- Hollow shaft that brings the bending drive into a robot's wrist; another shaft, up to 19 diameter, turns inside it.
- Positions are mm behind the wrist centre.
- Drive tube: male spline, module 1, 32 teeth, 364 to 384; 38 thick from 393 back.
- Bearings 40 × 80 × 18 at 132 to 150 and 222.5 to 240.5.
- Seal lips for a 39.95 shaft at 254 to 262 and 317 to 324.
- Inner shaft: bearing 17 × 30 × 7 at 339 to 346, with a bore circlip behind it; seal 17 × 30 × 7 at 348 to 355; needle bearing 18 × 24 × 16 at 32.5 to 48.5.
- Mitre gear: 32-tooth splined bore, 26 to 49.5, with a 35 × 45 × 1.5 shim behind and a 35 shaft circlip ahead.
- Inner shaft's own mitre gear: back face at 22.5, with a 23 hub from there to 31.5.
- Surrounding bore 42, from 324 to 387, and 41 from 388 back.
- Peak 28.5 Nm, about 3,500 rpm. The inner shaft's gear loads the needle bearing with up to 1,300 N. 2,000 a year.

The neighbours leave a thin annulus, so I start from tempered 42CrMo4 tube, which needs less boring than bar. It is turned and splined; the seal track is hardened, then ground with the bearing seats.

Between the two 40 mm seats the shaft is 48 mm thick, and its shoulders set the bearings' distance. The seal track is 39.95 mm, just under the bearing seat, so the rear bearing slides over it. Behind that the shaft drops to 39 mm and clears the 42 mm bore by 1.5 mm all round, and the 41 mm bore by 1 mm. The step at 330 mm is almost 0.5 mm high, and if square would cut the seal lips as they slide over it, so it has a polished 20° lead-in, 1.3 mm long, cut into the track.

A 21 mm bore leaves 1 mm round the inner shaft. It widens at each end for the bearings, and at the rear for the seal, the circlip groove and the 32-tooth socket. A square mouth on the seal seat at 355 mm would shave the seal's rubber rim, so the 35 mm relief behind it ends at 356 mm, with a taper from 31 to 30 mm between.

The mitre gear's shim rests on a shoulder at 51 mm. The spline ahead of it is shaped, as a 50 mm hob would run on into that shoulder. In the 29.2 mm run-out between them, bored to 24 mm, 28.5 Nm gives about 11 MPa in shear. The gear's tooth load, about 1,000 N on a 21 mm lever, and the needle bearing's 1,300 N on 9 mm together add up to 25 MPa in bending. The weakest place is the 39 mm step at the front bearing, at 131 mm: there the levers are 103 and 91 mm, and the bending reaches about 41 MPa, still little for this steel. Bearings and seals, not torque, set the sizes.

The part in build123d (millimetres):

```python
"""Hollow shaft of the wrist's bending drive. z is 0 at the wrist centre and points forward, so places behind it are negative."""

import math
from collections import namedtuple
from build123d import *

UP = (0, 0, 1)
Seat = namedtuple("Seat", "name places d height inner lead", defaults=(0, 0))  # a round face or bore, open above its floor
Flat = namedtuple("Flat", "name places length width height")  # a face that is milled across
Groove = namedtuple("Groove", "name places d width outside", defaults=(False,))  # an undercut below each place
Slot = namedtuple("Slot", "name places width length height")  # round about each place, and open along its x
Turned = namedtuple("Turned", "start outside inside", defaults=((),))  # steps of (diameter, where it ends)
Teeth = namedtuple("Teeth", "module count start end")
Circlip = namedtuple("Circlip", "groove thickness width lug")


def polar(radius, angle):
    return radius * math.cos(math.radians(angle)), radius * math.sin(math.radians(angle))


def evenly(count, first=0):
    return [first + 360 * k / count for k in range(count)]


LEAD = 0.5
PRESSURE_ANGLE, BACKLASH, SPLINE_PLAY = 20, 0.03, 0.01
RING_GRIP = 0.01
K5 = 0.01
INNER_CLIP = Circlip(31.4, 1.2, 3, 4.8)
A5_WRIST_SHAFT = Turned(-392, [(39, -330), (39.95, -242), (40 + K5, -222.5), (48, -150), (40 + K5, -131), (39, -51), (34.9, -49.7), (29.2, -42), (34, -26), (33, -24.4), (34, -23)],
                        [(30.3, -362), (35, -356), (30 - RING_GRIP, -347.3), (INNER_CLIP.groove, -346), (30 - RING_GRIP, -339), (26, -337), (21, -49), (24 - RING_GRIP, -23)])
A5_WRIST_TEETH, A5_WRIST_SOCKET = [Teeth(1, 32, -42, -23)], Teeth(1, 32, -392, -362)
# What is turned away to lead the seals in, as corners of (radius, z)
LIP_LEAD = [(19.5, -330), (21, -330), (21, -325.88)]  # 20 degrees, from 39 up to the seal track; polished
RIM_LEAD = [(14.5, -357), (16, -357), (14.5, -354)]  # from 31 at -356 to 30 at -355, the mouth of the inner seal's seat


def hull(circles):
    """The face that a band wraps round circles (x, y, radius), taken anticlockwise; at an inside corner it passes straight by."""
    if len(circles) == 1:
        return Pos(*circles[0][:2]) * Face(Wire.make_circle(circles[0][2]))
    lines = []
    for (x0, y0, r0), (x1, y1, r1) in zip(circles, circles[1:] + circles[:1]):
        out = math.degrees(math.atan2(y1 - y0, x1 - x0) - math.acos((r0 - r1) / math.dist((x0, y0), (x1, y1))))
        lines.append((Vector(x0, y0) + Vector(*polar(r0, out)), Vector(x1, y1) + Vector(*polar(r1, out)), out))
    edges = []
    corners = []
    for (x, y, r), before, after in zip(circles, lines[-1:] + lines[:-1], lines):
        turn = (after[2] - before[2]) % 360
        if turn > 255 and len(circles) > 2:
            point = Vector(x, y) + Vector(*polar(r / math.cos(math.radians(180 - turn / 2)), before[2] + turn / 2 - 180))
            corners.append((point, None, point))
        else:
            corners.append((before[1], Vector(x, y) + Vector(*polar(r, before[2] + turn / 2)), after[0]))
    for corner, following in zip(corners, corners[1:] + corners[:1]):
        if corner[1] is not None:
            edges.append(Edge.make_three_point_arc(*corner))
        edges.append(Edge.make_line(corner[2], following[0]))
    return Face(Wire(edges))


def spun(points, place=Location(), curve=()):
    """A profile of (radius, height) turned about z; curve continues it as a spline."""
    corners = [(r, 0, z) for r, z in points]
    edges = [Edge.make_line(a, b) for a, b in zip(corners, corners[1:])]
    if curve:
        edges.append(Edge.make_spline([Vector(r, 0, z) for r, z in curve]))
    else:
        edges.append(Edge.make_line(corners[-1], corners[0]))
    return place * Solid.revolve(Face(Wire(edges)), 360, Axis.Z)


def envelope(steps, sense):
    """The steps without their grooves: sense is 1 for an outside, -1 for a bore."""
    sizes = [sense * d for d, _ in steps]
    return [(sense * min(max(sizes[:k + 1]), max(sizes[k:])), end) for k, (_, end) in enumerate(steps)]


def contour(start, steps, sense):
    """The (radius, z) corners of a row of turned steps, with a lead-in at each open edge whose step is over 1.5 times LEAD."""
    plain, points = envelope(steps, sense), []
    for k, (d, end) in enumerate(steps):
        begin = steps[k - 1][1] if k else start
        for z, other, way in ((begin, k - 1, 1), (end, k + 1, -1)):
            drop = sense * (d - plain[other][0]) / 2 if 0 <= other < len(steps) else d
            corner = [(d / 2 - sense * LEAD, z), (d / 2, z + way * LEAD)] if d and d == plain[k][0] and drop > 1.5 * LEAD else [(d / 2, z)]
            points += corner[::way]
    return points


def turned(shape):
    outside = contour(shape.start, shape.outside, 1)
    inside = contour(shape.start, shape.inside or [(0, shape.outside[-1][1])], -1)
    points = outside + inside[::-1]
    solid_ends = [k for k, (r, _) in enumerate(points) if r == 0]
    for k in solid_ends[::-1]:
        if points[k - 1][0] == 0 and points[(k + 1) % len(points)][0] == 0:
            del points[k]
    return spun(points)


def flank(module, count, play, tip, root, steps=2):
    """Radii and half-angles of an involute tooth, from root to tip; tip and root count in modules from the pitch circle."""
    pitch = module * count / 2
    base = pitch * math.cos(math.radians(PRESSURE_ANGLE))
    rolled = lambda r: math.tan(math.acos(base / r)) - math.acos(base / r)
    low, high = pitch - root * module, pitch + tip * module
    foot = max(base, low)
    radii = ([low] if low < base - 0.05 else []) + [foot + (high - foot) * k / steps for k in range(steps + 1)]
    return [(r, math.degrees((math.pi * module / 2 - play) / (2 * pitch) + rolled(pitch) - rolled(max(r, base)))) for r in radii]


def toothed(module, count, play, tip):
    """The face of a gear or splined shaft, with a tooth on the x axis."""
    side, edges = flank(module, count, play, tip, 1.25), []
    for middle in evenly(count):
        rising, falling = ([polar(r, middle + way * half) for r, half in side] for way in (-1, 1))
        for points in (rising, falling):
            edges += [Edge.make_line(*points[:2])] * (len(points) > 3) + [Edge.make_three_point_arc(*points[-3:])]
        edges += [Edge.make_line(rising[-1], falling[-1]), Edge.make_line(falling[0], polar(side[0][0], middle + 360 / count - side[0][1]))]
    return Face(Wire(edges))


def socket_outline(teeth):
    """The corners of a splined bore."""
    side = flank(teeth.module, teeth.count, -SPLINE_PLAY, 1.15, 0.9, steps=4)
    return [polar(r, middle + way * half) for middle in evenly(teeth.count) for way in (-1, 1) for r, half in side[::-way]]


def tooth_play(teeth):
    return BACKLASH if teeth.module > 1 else SPLINE_PLAY


def cut_teeth(teeth):
    outside = Face(Wire.make_circle(teeth.module * (teeth.count / 2 + 1.5)), [toothed(teeth.module, teeth.count, tooth_play(teeth), 1.1).outer_wire()])
    extrude(Pos(0, 0, teeth.start) * outside, teeth.end - teeth.start, dir=UP, mode=Mode.SUBTRACT)


def cut_socket(teeth):
    extrude(Pos(0, 0, teeth.start) * Face(Wire.make_polygon(socket_outline(teeth))), teeth.end - teeth.start, dir=UP, mode=Mode.SUBTRACT)


def cutter(feature):
    """What one machined feature takes away, about its own place."""
    if isinstance(feature, Flat):
        return Solid.make_box(feature.length, feature.width, feature.height, Plane((-feature.length / 2, -feature.width / 2, 0)))
    if isinstance(feature, Slot):
        return Solid.extrude(hull([(x, 0, feature.width / 2) for x in (0, feature.length)]), (0, 0, feature.height))
    r = feature.d / 2
    if isinstance(feature, Groove):
        inner, outer = (r, r + 40) if feature.outside else (0, r)
        return spun([(inner, 0), (outer, 0), (outer, -feature.width), (inner, -feature.width)])
    if isinstance(feature, Seat):
        mouth = [(r, feature.height - feature.lead)] * bool(feature.lead) + [(r + feature.lead, feature.height)]
        return spun([(feature.inner / 2, 0), (r, 0), *mouth, (feature.inner / 2, feature.height)])
    core = r - feature.pitch / 2
    thread = [(r, -feature.thread), (core, -feature.thread)] * bool(feature.thread)
    return spun([(0, 0), (r, 0), *thread, (core, -feature.depth), (0, -feature.depth - core * math.tan(math.radians(31 if feature.reamed else 20)))])


def machine(features):
    for feature in features:
        with Locations(feature.places):
            add(cutter(feature), mode=Mode.SUBTRACT, clean=False)


shape = A5_WRIST_SHAFT
teeth = A5_WRIST_TEETH
socket = A5_WRIST_SOCKET
features = ()

with BuildPart() as piece:
    add(turned(shape))
    add([spun(LIP_LEAD), spun(RIM_LEAD)], mode=Mode.SUBTRACT)
    for row in teeth:
        cut_teeth(row)
    if socket:
        cut_socket(socket)
    machine(features)

result = piece.part
```
